- Shaft of a servo motor: 55 N m at peak, 3,000 rpm.
- Datum: the motor's mounting face; distances count toward the rear.
- Output: a plain 32 k6 end, 58 long, in front of the datum; a clamping hub grips it.
- Seal 35 x 52 x 7 at the datum, then a ball bearing 35 x 72 x 17 from 9 to 26.
- Magnet rotor: bore 40, 90 long, 2.4 kg, bonded on from 53 to 143. It slides on from the front.
- Rear ball bearing: 25 x 52 x 15, from 186 to 201.
- Encoder magnet: 6 x 3, its outer face at 229.5. A sensor reads its field there, so nothing magnetic may surround it.
- The rotor runs warm. Thirty a year.

The encoder magnet settles the material: an austenitic stainless steel hardly disturbs its field. 303 also turns well. Strength isn't critical, as 55 N m in the 32 mm end gives 16 x 55,000 / (π x 32³) = 8.5 MPa.

Bare 303 is too soft for the seal. The lip runs at π x 0.035 x 3,000 / 60 = 5.5 m/s, and above 4 m/s it needs a track of about 55 HRC; 303 has about 20 and can't be hardened by heat, so the lip would wear a groove and leak. The seal's track, from 1 to 8, is therefore hard chromed, which gives it about 65 HRC. The steel there is first turned 0.1 smaller in diameter than the front journal, and the chrome is 0.05 thick once it is ground flush with that journal. The track is plunge ground, as spiral marks would carry grease past the lip.

Diameters rise from the front, 32, 35, then 39.96, so the rotor slides over the front journal. It stops against a 48 mm collar at 143 and is bonded with 0.02 of film a side.

Behind the collar the shaft steps down to 32 and then to the 25 mm rear journal, whose shoulder lies at 186. A 12 mm tail carries on to 229. Its pocket, 6.1 wide and 2.5 deep, leaves the magnet 0.5 proud. The output end and both journals are ground in one holding, so that they run true to each other.

The part in build123d (millimetres):

```python
"""Motor shaft."""

import math
from build123d import *

LEAD_IN = 0.5
BOND = 0.04  # off a seat that is glued
TIGHT = 0.01
INPUT_BEARING = (35, 72, 17)  # 6207, the motor's front bearing
TAIL_BEARING = (25, 52, 15)  # 6205
FRONT_L = 18
BARREL_L = 160
MOTOR_SHAFT_D = 32
MOTOR_SHAFT_L = 58
STACK_L = 90
STATOR_Z = 35
ROTOR_BORE = 40
FRONT_BEARING_Z = 9
TAIL_BEARING_Z = 8
SHAFT_COLLAR_D, SHAFT_COLLAR, TAIL_D, TAIL_END = 48, 10, 12, 51
MAGNET_D = 6
MAGNET_SEAT = 2.5
DOWN = (Align.CENTER, Align.CENTER, Align.MAX)


def chamfered(corners):
    """The (diameter, z) points of a round outline, with its chamfers."""
    points = []
    for k, (d, z, *size) in enumerate(corners):
        for other in (corners[k - 1], corners[(k + 1) % len(corners)]) if size else ():
            share = size[0] / math.hypot((other[0] - d) / 2, other[1] - z)
            points.append((d + (other[0] - d) * share, z + (other[1] - z) * share))
        points += [] if size else [(d, z)]
    return points


def half_section(corners):
    with BuildSketch(Plane.XZ) as section:
        Polygon(*[(d / 2, z) for d, z in chamfered(corners)], align=None)
    return section.sketch


def facing(normal, points):
    """Places whose z points along the normal."""
    return [Location(Plane(p, z_dir=normal)) for p in points]


def on_top(points, z):
    return facing((0, 0, 1), [(x, y, z) for x, y in points])


def holes(places, d, depth):
    with Locations(*places):
        Cylinder(d / 2, depth, align=DOWN, mode=Mode.SUBTRACT)


ROTOR_Z, TAIL_Z = FRONT_L + STATOR_Z, FRONT_L + BARREL_L + TAIL_BEARING_Z
MOTOR_SHAFT_END = FRONT_L + BARREL_L + TAIL_END
# drawn as finished: from z = 1 to 8 the front journal's surface is hard chrome, 0.05 thick, the seal's track
MOTOR_SHAFT = [(0, -MOTOR_SHAFT_L), (MOTOR_SHAFT_D + TIGHT, -MOTOR_SHAFT_L, 1), (MOTOR_SHAFT_D + TIGHT, 0), (INPUT_BEARING[0] + TIGHT, 0, 1), (INPUT_BEARING[0] + TIGHT, FRONT_BEARING_Z + INPUT_BEARING[2]),
               (ROTOR_BORE - BOND, FRONT_BEARING_Z + INPUT_BEARING[2], LEAD_IN), (ROTOR_BORE - BOND, ROTOR_Z + STACK_L), (SHAFT_COLLAR_D, ROTOR_Z + STACK_L, LEAD_IN), (SHAFT_COLLAR_D, ROTOR_Z + STACK_L + SHAFT_COLLAR, LEAD_IN),
               (MOTOR_SHAFT_D, ROTOR_Z + STACK_L + SHAFT_COLLAR), (MOTOR_SHAFT_D, TAIL_Z, LEAD_IN), (TAIL_BEARING[0] + TIGHT, TAIL_Z), (TAIL_BEARING[0] + TIGHT, TAIL_Z + TAIL_BEARING[2] + 2, 1),
               (TAIL_D, TAIL_Z + TAIL_BEARING[2] + 2), (TAIL_D, MOTOR_SHAFT_END, LEAD_IN), (0, MOTOR_SHAFT_END)]

with BuildPart() as shaft:
    revolve(half_section(MOTOR_SHAFT), Axis.Z)
    holes(on_top([(0, 0)], MOTOR_SHAFT_END), MAGNET_D + 0.1, MAGNET_SEAT)

result = shaft.part
```
